- Carries a motor's speed controller under the end of a drone's arm.
- Datum: motor axis, x outward along the arm, y across. The plate seats on the flat undersides of two clamps, and the arm tube runs 4 mm above that face.
- Clamps: 42 mm wide, 8 mm long, at x = -40 and 53, with M3 threads at y = ±10.5. Bolt heads of 5.5 mm at y = ±17.5 stand 3 mm below the seat and must stay within reach.
- Controller: 55 g, 36 mm wide, 18 mm high, from x = -33 to 38, with three 10 mm capacitors beyond that to x = 50. It has no screw holes, and its fins must hang in the open air.
- Three motor leads of 2.2 mm rise past the plate at x = -18, -14.5 and -11, y = 18.8.
- Load: 1.6 N in a 3 g landing. Rain.
- 240 a year.

Motor lift does not pass through this plate. It holds only 1.6 N, so 1.5 mm phenolic laminate is enough: light, insulating and quickly routed.

The outline is 103 x 44 mm, 5 mm beyond the clamp centres at either end. Four 3.2 mm holes take the saddle screws. Four 6 mm holes let the clamp bolts' heads through, so a clamp can be tightened with the plate on.

As the controller has no holes, two cable ties go round it and the plate at x = -26 and 24. Notches cut the plate back to the controller's 36 mm width there, so the ties run straight and can slide only about 2 mm either way along the arm. The 4 mm under the tube leaves room for them. On the +y side the inner notch is 24 mm long and cut back to y = 17, which passes the three motor leads as well as the tie. A 28 x 20 mm window opens the middle.

The model, in build123d:

```python
"""Controller plate, z upward from its underside; its top, z = 1.5, seats on the clamps."""

import math
from build123d import *

ROTOR_R = 600
M3_CLEAR = 3.2
POD_CLAMPS = (560, 653)
CLAMP_BOLT = 17.5
SADDLE_SCREW, BOLT_WAY = 10.5, 6  # the clamp bolts are reached through the plate
PLATE_T = 1.5
WINDOW_R, CORNER_R = 8, 3
POD_W, POD_RIM = 44, 5
TIE_X = (-26, 24)
ESC_W = 36
CUT = Mode.SUBTRACT


def holes(places, d):
    with Locations(*places):
        Circle(d / 2, mode=CUT)


def windows(places, length, width, r=WINDOW_R):
    with Locations(*places):
        RectangleRounded(length, width, r, mode=CUT)


def pod_holes(across):
    return [(r - ROTOR_R, s * across) for r in POD_CLAMPS for s in (1, -1)]


def pod_sketch(notches):
    """The plate's outline with its edge notches, about the motor's axis."""
    inner, outer = (r - ROTOR_R for r in POD_CLAMPS)
    with BuildSketch() as sketch:
        with Locations(((inner + outer) / 2, 0)):
            RectangleRounded(outer - inner + 2 * POD_RIM, POD_W, CORNER_R)
        for x, y, length in notches:
            windows([(x, math.copysign(abs(y) + 5, y))], length, 10, 2)
    return sketch.sketch


with BuildPart() as p:
    with BuildSketch():
        add(pod_sketch([(TIE_X[0] + 8, ESC_W / 2 - 1, 24), (TIE_X[0], -ESC_W / 2, 8), (TIE_X[1], ESC_W / 2, 8), (TIE_X[1], -ESC_W / 2, 8)]))
        windows([(2, 0)], 28, 20, CORNER_R)
        holes(pod_holes(SADDLE_SCREW), M3_CLEAR)
        holes(pod_holes(CLAMP_BOLT), BOLT_WAY)
    extrude(amount=PLATE_T)

result = p.part
```
